Both faces of a hit-sensing target board need an insulating cover over a thin live foil, and bullets pass through it all day. From the middle of the board's foot, in mm, the edge is straight through (-250, 590), (-250, 350), (-200, 310), (-143, 110), (-50, 0), (50, 0), (165, 145), (245, 327), (250, 540). Arcs then run through (195, 592) to (129, 631), (85, 726) to (-30, 752), (-96, 719) to (-124, 655), (-154, 648) to (-183, 639), and (-221, 620) to the start.

Spacers 12 mm across and 8 mm long pass at (0, 36) and (0, 713); core and foils take 5.4 mm of that length, and both covers should be lightly squeezed. Crocodile clips, 8 mm wide, bite 11 mm up from the foot at x = -36 and x = 26 and must reach the layers below. Two per board, 200 a year, indoors.

A stiff plastic cover would crack and leave open holes. Rubber closes behind the bullet, which keeps the foil covered, so the facing is EPDM sheet.

Two 1.5 mm facings bring the stack to 5.4 + 3 = 8.4 mm. The 8 mm spacers then let the washers squeeze it by 0.4 mm and no more.

The outline is the board's own, so the foil is covered to its edge. Holes of 12.6 mm slip over the spacers. At the foot, two notches 10 mm wide and 13 mm high bare the board for the clips, with 1 mm at each side and 2 mm above the bite. Both facings have both notches, because each clip grips the board from both sides. One shape therefore serves front and rear. A laser cuts it from flat sheet, with no die to pay for.

CAD program (FreeCAD, mm):

```python
"""Board facing."""

import FreeCAD as App
import Part
from FreeCAD import Vector

BOARD_LEFT = [(-50, 0), (-143, 110), (-200, 310), (-250, 350), (-250, 590)]
BOARD_CROWN = [(-221, 620), (-183, 639), (-154, 648), (-124, 655), (-96, 719), (-30, 752), (85, 726), (129, 631), (195, 592)]  # arcs: through, to
BOARD_RIGHT = [(250, 540), (245, 327), (165, 145), (50, 0)]
BOARD_BOLTS = (36, 713)
BOARD_SPACER_D = 12
FACING_T = 1.5
CLIP_X = (-36, 26)
CLIP_NOTCH = (10, 13)


def figure():
    """The half figure: head, shoulders and tapering body."""
    arcs = [Vector(x, y, 0) for x, y in [BOARD_LEFT[-1], *BOARD_CROWN, BOARD_RIGHT[0]]]
    edges = Part.makePolygon([Vector(x, y, 0) for x, y in BOARD_RIGHT + BOARD_LEFT]).Edges
    for k in range(0, len(arcs) - 1, 2):
        edges.append(Part.Arc(*arcs[k:k + 3]).toShape())
    return Part.Face(Part.Wire(edges))


thickness = FACING_T
notched = True

sheet = figure().extrude(Vector(0, 0, thickness))
cutters = [Part.makeCylinder(BOARD_SPACER_D / 2 + 0.3, thickness, Vector(0, z, 0)) for z in BOARD_BOLTS]
if notched:
    for x in CLIP_X:
        notch = Part.makeBox(CLIP_NOTCH[0], 2 * CLIP_NOTCH[1], thickness,
                             Vector(x - CLIP_NOTCH[0] / 2, -CLIP_NOTCH[1], 0))
        corners = [e for e in notch.Edges if e.BoundBox.ZLength > thickness / 2]
        cutters.append(notch.makeFillet(1, corners))  # bares the foil for a clip

result = sheet.cut(cutters).removeSplitter()
Part.show(result)
```
